Positions in mm behind the motor tube's rear end; angles from the terminal box.
- Closes the motor, holds its rear bearing and guides the flux of a brake coil, which pulls an armature against 100 N.
- Tube: bore 109, outside 114. Four M5 tie bolts, 100 mm circle, at 45°, washers at 5.
- Bearing 6202 (35 x 11) from −6.5, 35 mm bore circlip behind it, lip seal 35 x 7 from 6.
- Coil spool: 45.4 inside, 68.4 outside, 15 long. Leads leave at −60° in a 3.8 mm sleeve.
- Armature: 89.5 across, moves from 14.3 to 14.
- On a 79 mm circle, three each: springs 6.5 x 13.3 from 30°, M5 studs from 90°, 5 mm pins from 0°. The pins take 2.0 N m.
- Cowl, 125.4 inside: M5 screws at 8, at 60°, −30° and 195°.
- Stator winding, 70 to 90 across, reaches −8.
- Splash outside; 12,000 a year.

One part is asked to be end shield, bearing seat and magnet. That needs a metal that conducts flux and can be cast with lugs, so I take ductile iron. Aluminium would need a separate iron magnet. The body is sand-cast with 2 mm of stock, then turned, milled and drilled.

The coil lies in a groove 45 to 69 mm across and 16 mm deep. Its floor is 3 mm thick at the thinnest, which gives 2π × 28 × 3 = 528 mm² for the flux. The inner pole has 515 mm² at the circlip groove, so neither chokes the other.

One 35 mm bore takes bearing, circlip and seal from the rear.

Spring pockets, studs and pins take nine of twelve places, 30° apart, in the outer pole, and the notch for the leads falls in a free one. The pockets are 13 mm deep, because the springs are 13.3 mm long when the armature is 0.3 mm away. Each pin takes only 2,000 / 39.5 / 3 = 17 N.

Three lugs reach out to the cowl; between them the rim stays at 114 mm, so air can pass.

The model, in CadQuery:

```python
"""Magnet body."""

from math import cos, radians, sin
import cadquery as cq

DRAFT = 1.5
SAND_STOCK = 2
TIGHT = 0.03
REGISTER_PLAY = 0.08
LEAD_IN = (0.4, 1.1)
B6202_OD, B6202_W = 35, 11  # ISO 15
CLIP35_GROOVE, CLIP35_SLOT = 37, 1.6  # DIN 472
M5_CLEAR = 5.5
M5_CORE = 4.2
BOLT_PCD = 100
WEB_BORE = 30
FRAME_AT, FRAME_L, FRAME_D = 60, 107, 114
REAR_BORE = 109
REGISTER_L = 5
MAGNET_AT, MAGNET_L, MAGNET_D, SHIELD_T, SPOT_D, LUG_W = FRAME_AT + FRAME_L, 14, 89.5, 5, 9.5, 12
GROOVE_ID, GROOVE_OD, GROOVE_L, BRAKE_PCD, BACK_BOSS_D, BACK_BOSS_L = 45, 69, 16, 79, 56, 9
TAIL_BEARING_AT = 160.5
TAIL_CLIP_AT = TAIL_BEARING_AT + B6202_W
SPRING_ANGLE = 30
STUD_ANGLE = 90
GUIDE_ANGLE = 0
OUTLET_ANGLE = -60
OUTLET_AT = 177
OUTLET_D = 5
POCKET_D = 7
POCKET_L = 13
STUD_IN = 8
GUIDE_D = 5
GUIDE_IN = 9
COIL_OD = 66.8
SHEET = 0.8
COWL_D = 127
COWL_SCREW_AT = 175
COWL_THREAD = 11


def on_circle(d, angle):
    return d / 2 * cos(radians(angle)), d / 2 * sin(radians(angle))


def bolt_circle(d, count, start):
    return [on_circle(d, start + 360 * i / count) for i in range(count)]


BOLTS = bolt_circle(BOLT_PCD, 4, 45)
SPRINGS, STUDS, GUIDES = (bolt_circle(BRAKE_PCD, 3, a) for a in (SPRING_ANGLE, STUD_ANGLE, GUIDE_ANGLE))
LUG_ANGLES = (60, -30, 195)  # two cowl screws a quarter turn apart


def turned(*outline):
    """A solid of revolution about z from corners (r, z)."""
    return cq.Workplane("XZ").polyline(outline).close().revolve(360, (0, 0, 0), (0, 1, 0))


def stepped(start, *steps):
    """The outline of a shaft from steps (diameter, where it ends, chamfer of its free edges)."""
    outline, ds = [], [0, *(s[0] for s in steps), 0]
    for i, (d, end, c) in enumerate(steps):
        r = d / 2
        outline += [(r - c, start), (r, start + c)] if c and ds[i] < d else [(r, start)]
        outline += [(r, end - c), (r - c, end)] if c and ds[i + 2] < d else [(r, end)]
        start = end
    return outline


def shaft(outline):
    return turned((0, outline[0][1]), *outline, (0, outline[-1][1]))


def tapped(d, core, thread, depth):
    """A blind hole, tapped or reamed, down from z = 0."""
    return turned((0, 1), (d / 2, 1), (d / 2, -thread), (core / 2, -thread), (core / 2, -depth), (0, -depth - 0.18 * core))


def radial(d, angle, z):
    """A place on a cylinder, with its z pointing outward."""
    return cq.Location(cq.Plane((*on_circle(d, angle), z), (0, 0, 1), (*on_circle(2, angle), 0)))


LUG_D = COWL_D - 2 * SHEET - 0.1
MAGNET_OUTLINE = stepped(-BACK_BOSS_L, (BACK_BOSS_D, -REGISTER_L, 0.5), (REAR_BORE - REGISTER_PLAY, 0, 0.5), (LUG_D, MAGNET_L, 0.5))
BEARING_FLOOR = TAIL_BEARING_AT - MAGNET_AT
MAGNET_BORE = [
    (B6202_OD / 2 + LEAD_IN[0], MAGNET_L),
    (B6202_OD / 2, MAGNET_L - LEAD_IN[1]),
    (B6202_OD / 2, BEARING_FLOOR),
    (WEB_BORE / 2, BEARING_FLOOR),
    (WEB_BORE / 2, -BACK_BOSS_L - 0.6),
]


def magnet_casting():
    s = SAND_STOCK
    rim = (FRAME_D / 2 - 0.2, SHIELD_T + 1)
    root = (MAGNET_D / 2 + 0.25, SHIELD_T + 1)
    profile = (
        cq.Sketch()
        .polygon([
            (0, -BACK_BOSS_L - s), (BACK_BOSS_D / 2 + s, -BACK_BOSS_L - s), (BACK_BOSS_D / 2 + 2 * s, -REGISTER_L - s),
            (FRAME_D / 2 - 0.2, -REGISTER_L - s), (FRAME_D / 2, -s), rim,
            root, (MAGNET_D / 2, MAGNET_L + s), (0, MAGNET_L + s), (0, -BACK_BOSS_L - s),
        ])
        .vertices(cq.selectors.NearestToPointSelector((*rim, 0)))
        .fillet(1.5)
        .reset()
        .vertices(cq.selectors.NearestToPointSelector((*root, 0)))
        .fillet(2)
        .reset()
    )
    casting = cq.Workplane("XZ").placeSketch(profile).revolve(360, (0, 0, 0), (0, 1, 0))
    lug = (
        cq.Workplane("XY", origin=(0, 0, -s))
        .center(LUG_D / 2 + s - LUG_W, 0)
        .rect(2 * LUG_W, LUG_W)
        .extrude(MAGNET_L + 2 * s, taper=DRAFT)
    )
    for a in LUG_ANGLES:
        casting = casting.union(lug.rotate((0, 0, 0), (0, 0, 1), a))
    return casting


def outlet(floor, top):
    """The open notch in the outer pole, in which the coil's leads lie."""
    return (
        cq.Workplane("XY", origin=(COIL_OD / 2 - 1, 0, floor))
        .box((MAGNET_D - COIL_OD) / 2 + 1.5, OUTLET_D, top - floor, centered=(False, True, False))
        .rotate((0, 0, 0), (0, 0, 1), OUTLET_ANGLE)
    )


groove = cq.Workplane("XY", origin=(0, 0, MAGNET_L)).circle(GROOVE_OD / 2).circle(GROOVE_ID / 2).extrude(-GROOVE_L)
clip_groove = cq.Workplane("XY", origin=(0, 0, TAIL_CLIP_AT - MAGNET_AT)).circle(CLIP35_GROOVE / 2).extrude(CLIP35_SLOT)

body = (
    magnet_casting()
    .intersect(shaft(MAGNET_OUTLINE))
    .cut(shaft(MAGNET_BORE))
    .cut(outlet(OUTLET_AT - OUTLET_D / 2 - MAGNET_AT, MAGNET_L))
    .cut(groove)
    .cut(clip_groove)
    .copyWorkplane(cq.Workplane("XY", origin=(0, 0, MAGNET_L)))
    .pushPoints(BOLTS)
    .cboreHole(M5_CLEAR, SPOT_D, MAGNET_L - SHIELD_T)
    .pushPoints(SPRINGS)
    .hole(POCKET_D, POCKET_L)
)

guide_hole = tapped(GUIDE_D - TIGHT, GUIDE_D - 0.2, GUIDE_IN + 0.5, GUIDE_IN + 1.5)
for x, y in GUIDES:
    body = body.cut(guide_hole.translate((x, y, MAGNET_L)))

stud_hole = tapped(5, M5_CORE, STUD_IN + 2, STUD_IN + 5)
for x, y in STUDS:
    body = body.cut(stud_hole.translate((x, y, MAGNET_L)))

cowl_hole = tapped(5, M5_CORE, COWL_THREAD, COWL_THREAD + 3)
for a in LUG_ANGLES:
    body = body.cut(cq.Workplane(obj=cowl_hole.val().moved(radial(LUG_D, a, COWL_SCREW_AT - MAGNET_AT))))

result = body
```
